Please design the end legs for the cable side of a welding bed; both ends should use the same leg. It stands on a 20 mm foot plate, and the girder's underside is 530 mm above the floor. Heights below are from the leg's lower end; sideways is from the rail's mid-plane, and along the bed from the leg's middle.

- Load: 10 kN down, on the rail's mid-plane.
- Side panel on one side and end panel on the other, each against a face 90 mm from the middle.
- Side panel: M6 screws on the mid-plane, at 200 and 345 mm.
- End panel: M16 bolts put in from inside the leg, 18 mm outward, at 50 and 460 mm.
- Cable tray: against a face 55 mm outward, by an M8 screw 45 mm from the middle toward the bed, at 85 mm.

Indoors, painted after welding. Twelve a year.

Three neighbours want three flat faces at right angles: two panels 180 mm apart and a tray. A channel offers just that, with its back to the tray and its flanges to the panels. It stays open inward, so a hand can put in the M16 bolts. A closed tube would not allow that.

We saw 180 x 70 x 8 mm channel to 510 mm, the gap between foot and girder. The load stands 37 mm off the section's centroid. Bending and compression together come to about 22 MPa at the flange tips, so S235 is ample.

All panel holes go through both flanges, and the M8 thread is repeated on both sides of the middle. The leg is then symmetrical and fits either end of the bed. The M6 and M8 holes are tapped in the 8 mm wall, which saves nuts behind the panels and tray. There is also an M5 thread in the back, at 380 mm.

The part in build123d (millimetres):

```python
"""Tray corner leg.

x runs along the bed from the leg's middle, and z up from its lower end.
y runs inward from the back's outer face, so the rail's mid-plane is y = 55.
The constants for heights (names with _Z) count from the floor, 20 mm lower.
"""

from build123d import *

FOOT_T = 20
LEG_W, LEG_D, LEG_WALL, LEG_H, LEG_OUT = 180, 70, 8, 510, 55
PANEL_SCREW_Z = (220, 365)
END_BOLT_OUT = 18
END_BOLT_Z = (70, 480)
TRAY_H = 90
TRAY_Z = 60
TRAY_SCREW_IN = 45
LEG_EARTH_Z = 400
CLEAR = {5: 5.5, 6: 6.6, 8: 9, 10: 11, 12: 13.5, 16: 17.5}
X, Y, Z = Vector(1, 0, 0), Vector(0, 1, 0), Vector(0, 0, 1)
ON = (Align.CENTER, Align.CENTER, Align.MIN)


def at(origin=(0, 0, 0), z=Z, x=None):
    """A place by its origin and the directions of its own z and x."""
    return Location(Plane(origin, x if x is not None else Y if abs(z.X) > 0.9 else X, z))


def bores(d, depth, points, out):
    """Holes of a given depth into the face that looks toward out."""
    with Locations(*[at(p, -out) for p in points]):
        Cylinder(d / 2, depth, align=ON, mode=Mode.SUBTRACT)


def outline(points, plane=Plane.XY, radius=0):
    """A sketch through corner points, which may all be rounded."""
    turn = sum(a[0] * b[1] - a[1] * b[0] for a, b in zip(points, [*points[1:], points[0]]))
    with BuildSketch(plane) as sketch:
        Polygon(*(points if turn > 0 else points[::-1]), align=None)
        if radius:
            fillet(sketch.vertices(), radius)
    return sketch.sketch


def channel(w, h, wall, plane):
    a, b = w / 2, w / 2 - wall
    return outline([(-a, 0), (a, 0), (a, h), (b, h), (b, wall), (-b, wall), (-b, h), (-a, h)], plane)


end_bolts = True
tray = True

with BuildPart() as part:
    extrude(channel(LEG_W, LEG_D, LEG_WALL, Plane.XY), LEG_H)
    bores(6, LEG_W, [(LEG_W / 2, LEG_OUT, z - FOOT_T) for z in PANEL_SCREW_Z], X)
    if end_bolts:
        bores(CLEAR[16], LEG_W, [(LEG_W / 2, LEG_OUT - END_BOLT_OUT, z - FOOT_T) for z in END_BOLT_Z], X)
    if tray:
        bores(8, LEG_WALL, [(s * TRAY_SCREW_IN, 0, TRAY_Z + TRAY_H / 2 - FOOT_T) for s in (-1, 1)], -Y)
        bores(5, LEG_WALL, [(0, 0, LEG_EARTH_Z - FOOT_T)], -Y)

result = part.part
```
